Background: the drive wheel of a cargo robot is a ring that carries a moulded polyurethane tread and bolts onto a wheel gearbox. A technician changes it on site from outside. 600 a year.

- Gearbox drum: 110 diameter, running through the ring. The ring seats against a flange with eight M6 threads on a 130 circle, 9.5 deep.
- Finished wheel: 180 diameter, 45 wide. The tread is 8 thick and must not creep round or sideways.
- Loads: 1.8 kN on the tyre, doubled over steps; 116 N m peak torque in both directions.
- No screw head may stand out beyond the wheel's outer face.
- The tread must run true to the gearbox.

A ring with a true bore and a true rim is lathe work: C45 from thick tube, 164 outside, 110 H7 inside and 45 wide. Rim and bore are cut in one chucking so that they share an axis, and the close bore centres the wheel, leaving the screws to clamp.

Eight screws are ample: 116 N m at 65 mm radius is 1.8 kN, or 223 N each. Their heads sink into 8.5 mm counterbores, so they stay below the outer face, and an M6 x 45 then reaches 8.5 mm into the flange.

Two grooves round the rim, 4 wide and 1.5 deep, lock the tread sideways; knurling locks it against torque. The hub is blackened against rust, with the rim masked so that the polyurethane meets clean steel. A 1 mm chamfer on the bore helps it onto the drum.

The model, in build123d:

```python
"""Wheel hub. Its rim is grooved and knurled under the tread; the knurl isn't drawn"""

import math
from build123d import *

ON = (Align.CENTER, Align.CENTER, Align.MIN)
CLEAR = {3: 3.4, 4: 4.5, 5: 5.5, 6: 6.6, 8: 9, 10: 11}  # ISO 273, medium
LEAD_IN = 1
WHEEL_D = 180
WHEEL_W = 45
TREAD = 8
HUB_D = WHEEL_D - 2 * TREAD
HUB_GROOVE, HUB_GROOVE_PITCH = (4, 1.5), 24  # they key the tread
DRUM_D = 110
HUB_PCD = 130
HUB_SINK = 8.5
HUB_SINK_D = 11
HUB_BOLTS = 8


def circle(d, count, first=0):
    return [(d / 2 * math.cos(math.radians(first + 360 * k / count)), d / 2 * math.sin(math.radians(first + 360 * k / count))) for k in range(count)]


def hub_grooves():
    wide, deep = HUB_GROOVE
    with BuildSketch(Plane.XZ) as grooves:
        with Locations((HUB_D / 2, WHEEL_W / 2)), GridLocations(0, HUB_GROOVE_PITCH, 1, 2):
            Rectangle(2 * deep, wide)
    return grooves.sketch


with BuildPart() as hub:
    Cylinder(HUB_D / 2, WHEEL_W, align=ON)
    Hole(DRUM_D / 2)  # H7 on the gearbox's drum
    chamfer(hub.edges().filter_by(GeomType.CIRCLE).group_by(SortBy.RADIUS)[0], LEAD_IN)
    revolve(hub_grooves(), Axis.Z, mode=Mode.SUBTRACT)
    with Locations(*[(x, y, WHEEL_W) for x, y in circle(HUB_PCD, HUB_BOLTS)]):
        CounterBoreHole(CLEAR[6] / 2, HUB_SINK_D / 2, HUB_SINK)

result = hub.part
```
